A gas-loaded cylinder balances a robot's arm. Its rear eye swings on a pin that stands out from one side of the column. Datum: the column's machined boss face, outward positive.

- Column: bore of 35, 42 deep, with an M12 thread beyond its floor.
- Eye: 110 across, from 0 to 36, with a sealed roller bearing 35 by 62 by 36. The inner ring is 44 outside and must be clamped to the boss.
- Barrel: 70 across, in line with the middle of the eye, its end face 48 from the pin's axis. A fillet weld with a 7 mm throat joins it to the eye all round and reaches 10 out from the eye's sides.
- Pull: 34 kN in normal work and about 44 at peak, square to the pin, swinging with every stroke.
- The pin is fitted and removed from outside, with the arm in place.
- Factory air; 1,500 a year.

The pin is held at one end only, so bending at the boss face decides it. With the pull in the middle of the bearing, 44 kN × 18 mm = 790 N m. A 35 mm shank with a 13.5 mm hole has a section modulus of 4,116 mm³, so it sees about 190 MPa. Quenched and tempered 42CrMo4 carries that with a good margin for the repeated load.

The shank reaches 41 into the 42 mm bore. It can't bottom, so the single M12 screw through its centre clamps the bearing instead. A 44 mm collar, as wide as the inner ring, does the pressing and stays off the seals.

Outside the collar is an 84 mm head, 8 clear of the eye. It is wider than the bearing's 62 mm seat, so the eye stays captive even if it works off its bearing. The screw's head is half sunk in it.

The weld between eye and barrel sets the limit to the head's width, for it reaches out past the head's inner face. A 92 mm head would clear it by only 0.8, less than a bead may bulge; 84 leaves 3.6 and still holds the eye.

All of it is round, so it is turned from bar and blackened.

The part in build123d (millimetres):

```python
"""Rear pin."""

import math
from collections import namedtuple
from build123d import *

O, X, Y, Z = Vector(0, 0, 0), Vector(1, 0, 0), Vector(0, 1, 0), Vector(0, 0, 1)  # z runs along the pin, outward from the column's boss face at z = 0
CLEAR = {3: 3.4, 4: 4.5, 5: 5.5, 6: 6.6, 8: 9, 10: 11, 12: 13.5, 16: 17.5, 24: 26}  # ISO 273
Bearing = namedtuple("Bearing", "bore d width land")  # land: outside of the inner ring
B_5007 = Bearing(35, 62, 36, 44)


def across(way):
    return Y if abs(way.X) > 0.9 else X


def outline(points):
    """A closed face through (u, v) or (u, v, corner radius)."""
    corners = []
    for k, point in enumerate(points):
        before, here, after = (Vector(*points[(k + i) % len(points)][:2]) for i in (-1, 0, 1))
        if len(point) == 2:
            corners.append([here])
            continue
        a, b = (before - here).normalized(), (after - here).normalized()
        half = math.acos(a.dot(b)) / 2
        reach = point[2] / math.tan(half)
        corners.append([here + a * reach, here + (a + b).normalized() * (point[2] / math.sin(half) - point[2]), here + b * reach])
    edges = []
    for corner, following in zip(corners, corners[1:] + corners[:1]):
        if len(corner) == 3:
            edges.append(Edge.make_three_point_arc(*corner))
        edges.append(Edge.make_line(corner[-1], following[0]))
    return Face(Wire(edges))


def turned(profile, at=O, way=Z, mode=Mode.ADD):
    """Revolves (radius, height) or (radius, height, corner radius) about the way."""
    on = Plane(Vector(at), x_dir=across(way), z_dir=across(way).cross(way))
    revolve(on * outline(profile), Axis(Vector(at), way), mode=mode)


def stepped(*steps, edge=0.5):
    """The outside of a shaft from z0, d1, z1, d2, z2 ..., with every outer edge broken."""
    heights, radii, points = steps[::2], [0, *(d / 2 for d in steps[1::2]), 0], []
    for z0, z1, before, r, after in zip(heights, heights[1:], radii, radii[1:], radii[2:]):
        points += [(r - edge, z0), (r, z0 + edge)] if r > before + edge else [(r, z0)]
        points += [(r, z1 - edge), (r - edge, z1)] if r > after + edge else [(r, z1)]
    return points


def bored(*steps, edge=0.5):
    """A bore from z0, d1, z1 ..., with a lead-in at both mouths."""
    points = [(d / 2, z) for z0, d, z1 in zip(steps[::2], steps[1::2], steps[2::2]) for z in (z0, z1)]
    (r0, z0), (r1, z1) = points[0], points[-1]
    first = [(r0 + edge, z0), (r0, z0 + edge)] if r0 and edge else [(r0, z0)]
    last = [(r1, z1 - edge), (r1 + edge, z1)] if r1 and edge else [(r1, z1)]
    return first + points[1:-1] + last


def lathe(outside, bore=None):
    turned(outside + (bore or [(0, outside[0][1]), (0, outside[-1][1])])[::-1])


REAR_PIN_END = B_5007.width + 16
REAR_PIN = (stepped(-41, B_5007.bore - 0.02, B_5007.width, B_5007.land, B_5007.width + 8, 84, REAR_PIN_END, edge=1),  # the head's rim stays clear of the weld between eye and barrel
            bored(-41, CLEAR[12], REAR_PIN_END - 6, 20, REAR_PIN_END))

with BuildPart() as pin:
    lathe(*REAR_PIN)

result = pin.part
```
